Each tail boom of a drone sits in a socket between two wing ribs. This is the outer one; 200 a year.

Datum: the axis of the wing's 18 mm spar tube, which passes through. The wing's chord here is 247 mm, with its leading edge 66 mm ahead. A nose channel 9 mm deep backs the leading edge. The flap's front web stands 102 mm behind.

The socket has a 4 mm peg, 75.6 mm behind and 2.3 mm above the datum, that sets the boom's angle. It reaches 2.7 mm into the rib. At full tail load it pushes up or down with 165 N.

Carbon strips, 8 x 2 mm, lie under both skins 10 mm ahead, with a 2 mm web between them that comes up from below. Strips 1.5 mm thick drop in from above, 37 mm ahead and 12, 41 and 72 mm behind. A servo lead passes about 24 mm behind. The rib has to slide on along the tube from the tip end.

The peg decides the thickness: 165 N on a 4 mm peg that reaches 2.7 mm into 3 mm birch plywood is 15 MPa on the hole's edge, and epoxy round the peg helps. Plywood is stiff in its plane, light, and laser-cut with every hole in its right place at once.

The outline follows the inside of both skins, less 0.15 mm for epoxy. In front it steps down to a tongue that carries the nose channel.

The tube's hole is 18.2 mm and the peg's 4.2 mm, loose enough to slide on by hand and fill with epoxy. Notches for the carbon strips are open to the outside. The upper one is cut to suit the strip's lowest end, as the rib has to pass under it there.

The web's notch opens below and those for the thin strips above, so each goes in from its own side. A 21 x 17 mm slot takes the lead, and a 15 x 13 mm one ahead of the tube saves weight.

The part in FreeCAD (millimetres):

```python
"""Outer boom rib. x runs aft and z up; the spar tube's axis, the brief's datum, is at x = 74, z = 4.5. y = 0 is the middle of the plywood."""

import math
import FreeCAD as App
import Part
from FreeCAD import Vector

LEFT, RIGHT = -1, 1
SIDES = (LEFT, RIGHT)
TOP, BOTTOM = 1, -1
BOND = 0.15  # epoxy line between a skin and what it covers
WING_SKIN = 1
EDGE = 0.7  # half the thickness of a trailing edge
PLY, WEB, THIN_PLY = 3, 2, 1.5  # plywood frames
STRIP_THICK = 0.5

WING_Z, INCIDENCE, DIHEDRAL = 266.6, 3, 1
SADDLE_Y = 66
JOINT_Y, JOINT_GAP = 447, 0.3

# One face of an aerofoil, in chords: a curve from the nose that runs out in a straight slope.
# nose, crest, handle, straight, slope
WING_UPPER = (0.05, (0.17, 0.11), 0.5, 0.7, 0.16)
WING_LOWER = (0.02, (0.06, 0.04), 0.22, 0.36, math.tan(math.radians(INCIDENCE)))  # level once the wing is set at its incidence
FOIL = {TOP: WING_UPPER, BOTTOM: WING_LOWER}

# The straight-tapered centre panel, with the x of its leading and trailing edge at both ends.
CENTRE_Y = (BOND, JOINT_Y - JOINT_GAP)
CENTRE_LEAD, CENTRE_TRAIL = (15, 3), (284, 236)

SPAR_X = 74
SPAR_Z = 4.5
SPAR_D = 18
SPAR_WEB_X = SPAR_X - SPAR_D / 2 - 0.1 - WEB / 2  # the main spar's web is bonded along its tube
CAP_WIDTH, CAP_THICK = 8, 2  # carbon caps; at 11 kg and 4 g they hold the skins' strain to 0.15 %
COMB_BACK, RIB_NOSE, TONGUE_NOSE = 3, 10, 3.5  # the depth of a web or stringer where it crosses a rib; from the leading edge to a rib's step and to its tongue in the strip
BOOM_Y = 323
BOOM_Z = 276.5
BOOM_SCREW_X = 139
SOCKET_D = 22
SOCKET_PEG, SOCKET_PEG_D = (150, -6.5), 4  # x and z of the pegs that set the boom's angle in its ribs
FLAP_Y, FLAP_HINGE = (1.5, 417), (208, 171)  # the flap's ends, and the x of its hinge there
HINGE_LAND = 5.5

WING = App.Placement(Vector(0, 0, WING_Z), App.Rotation(Vector(0, 1, 0), INCIDENCE))
HALF = WING * App.Placement(Vector(0, SADDLE_Y, 0), App.Rotation(Vector(1, 0, 0), DIHEDRAL))
SOCKET = App.Placement(Vector(0, BOOM_Y, BOOM_Z), App.Rotation(Vector(1, 0, 0), DIHEDRAL))
BOOM_SPAN = HALF.inverse().multVec(Vector(BOOM_SCREW_X, BOOM_Y, BOOM_Z)).y
OUTER_BOOM_RIB = BOOM_SPAN + SOCKET_D / 2 + 0.1 + PLY / 2

# The x of each strip that crosses the rib, at both ends of the panel.
STRINGERS = {"Nose boom stringer": (40, 35), "Spar boom stringer": (86, 86),
             "Front boom stringer": (124, 109), "Rear boom stringer": (162, 135)}
STRINGER_BOND = 0.1


def between(y, y0, y1, values):
    return values[0] + (values[1] - values[0]) * (y - y0) / (y1 - y0)


def curve(points):
    spline = Part.BSplineCurve()
    spline.interpolate(Points=points, Parameters=[float(k) for k in range(len(points))])
    return spline.toShape()


def line(a, b):
    return Part.LineSegment(a, b).toShape()


def prism(edges):
    """A profile in the plane XZ, extruded to both faces of the plywood."""
    face = Part.Face(Part.Wire(edges))
    return face.extrude(Vector(0, PLY / 2, 0)).fuse(face.extrude(Vector(0, -PLY / 2, 0))).removeSplitter()


def window(x0, x1, z0, z1):
    return Part.makeBox(x1 - x0, 2 * PLY, z1 - z0, Vector(x0, -PLY, z0))


def disc(x, z, d):
    return Part.makeCylinder(d / 2, 2 * PLY, Vector(x, -PLY, z), Vector(0, 1, 0))


def chord_at(y):
    return between(y, *CENTRE_Y, CENTRE_LEAD), between(y, *CENTRE_Y, CENTRE_TRAIL)


def foil_points(face, lead, trail, inset=0.0, steps=12):
    """(x, height) along the curved front of one face, inset from the outside."""
    nose, crest, handle, straight, slope = FOIL[face]
    chord = trail - lead
    net = [(0, 0), (0, nose), crest, (handle, (1 - handle) * slope), (straight, (1 - straight) * slope)]
    net = [Vector(lead + x * chord, z * chord + (EDGE if z else 0), 0) for x, z in net]
    points = []
    for k in range(steps + 1):
        row = net
        while len(row) > 2:
            row = [a + (b - a) * (k / steps) for a, b in zip(row, row[1:])]
        at = row[0] + (row[1] - row[0]) * (k / steps)
        way = row[1] - row[0]
        way.normalize()
        points.append((at.x + inset * way.y, at.y - inset * way.x))
    return points


def slope_height(face, trail, x, inset=0.0):
    """Height of the straight rear of one face."""
    slope = FOIL[face][-1]
    return EDGE + slope * (trail - x) - inset * math.hypot(1, slope)


def foil_height(face, x, y, inset=0.0):
    lead, trail = chord_at(y)
    points = foil_points(face, lead, trail, inset, 60)
    for (x0, z0), (x1, z1) in zip(points, points[1:]):
        if x <= x1:
            return face * between(x, x0, x1, (z0, z1))
    return face * slope_height(face, trail, x, inset)


def foil(lead, trail, inset, short):
    """A whole section in the plane XZ, ending so far short of the trailing edge."""
    end = trail - short
    upper, lower = ([Vector(x, 0, face * z) for x, z in foil_points(face, lead, trail, inset)] for face in (TOP, BOTTOM))
    upper_end, lower_end = (Vector(end, 0, face * slope_height(face, trail, end, inset)) for face in (TOP, BOTTOM))
    return [curve(upper), line(upper[-1], upper_end), line(upper_end, lower_end), line(lower_end, lower[-1]), curve(lower)]


def web_x(y):
    return between(y, *FLAP_Y, FLAP_HINGE) - HINGE_LAND - 0.3 - WEB


def rib_blank(y):
    """A rib without its holes, from its tongue in the nose strip to the hinge web."""
    lead, trail = chord_at(y + PLY / 2)
    end = min(web_x(y + s * PLY / 2) for s in SIDES) - 0.1

    def inside(depth):
        return prism(foil(lead, trail, WING_SKIN + BOND + depth, 12 + 10 * depth))

    body = inside(0).common(window(lead + RIB_NOSE, end, -40, 40))
    tongue = inside(STRIP_THICK + 0.1).common(window(lead + TONGUE_NOSE, lead + RIB_NOSE, -40, 40))
    return body.fuse(tongue).removeSplitter()


def cap_edges(face, y, depth, play=0.0):
    """(x, z) of both edges of a spar cap, so deep under its outside."""
    return [(x, foil_height(face, x, y, WING_SKIN + BOND + depth)) for x in (SPAR_WEB_X + s * (CAP_WIDTH / 2 + play) for s in SIDES)]


def web_height(face, y):
    """Where the spar's web meets a cap."""
    return min((foil_height(face, SPAR_WEB_X + s * WEB / 2, y, WING_SKIN + BOND + CAP_THICK + 0.08) for s in SIDES), key=abs)


def stringer_height(x, face, y):
    return min((foil_height(face, x + s * THIN_PLY / 2, y, WING_SKIN + STRINGER_BOND) for s in SIDES), key=abs)


def rib_notches(y):
    """For the spar's caps and web, and for the stringers. The centre ribs slide on under the upper cap, from its lowest end."""
    notches = []
    for face in (TOP, BOTTOM):
        a, b = cap_edges(face, CENTRE_Y[1] if face == TOP else y + PLY / 2, CAP_THICK + 0.1, 0.1)
        corners = [Vector(x, -PLY, z) for x, z in (a, b, (b[0], 40 * face), (a[0], 40 * face), a)]
        notches.append(Part.Face(Part.makePolygon(corners)).extrude(Vector(0, 2 * PLY, 0)))
    notches.append(window(SPAR_WEB_X - WEB / 2 - 0.1, SPAR_WEB_X + WEB / 2 + 0.1, -40, web_height(BOTTOM, y) + COMB_BACK + 0.1))
    for ends in STRINGERS.values():
        x, half = between(y, *CENTRE_Y, ends), THIN_PLY / 2 + 0.25
        notches.append(window(x - half, x + half, stringer_height(x, TOP, y) - COMB_BACK - 0.1, 40))
    return notches


def slot(x0, x1, z, height):
    r = height / 2
    a, b = Vector(x0 + r, -PLY, z - r), Vector(x1 - r, -PLY, z - r)
    c, d = Vector(x1 - r, -PLY, z + r), Vector(x0 + r, -PLY, z + r)
    outline = Part.Wire([line(a, b), Part.Arc(b, Vector(x1, -PLY, z), c).toShape(),
                         line(c, d), Part.Arc(d, Vector(x0, -PLY, z), a).toShape()])
    return Part.Face(outline).extrude(Vector(0, 2 * PLY, 0))


def spar_hole():
    return disc(SPAR_X, SPAR_Z, SPAR_D + 0.2)


place = OUTER_BOOM_RIB

peg = (HALF.inverse() * SOCKET).multVec(Vector(SOCKET_PEG[0], place - BOOM_SPAN, SOCKET_PEG[1]))

holes = [spar_hole(), disc(peg.x, peg.z, SOCKET_PEG_D + 0.2), slot(41, 56, 4, 13), slot(86, 107, 4, 17)]

result = rib_blank(place).cut(holes + rib_notches(place)).removeSplitter()
Part.show(result)
```
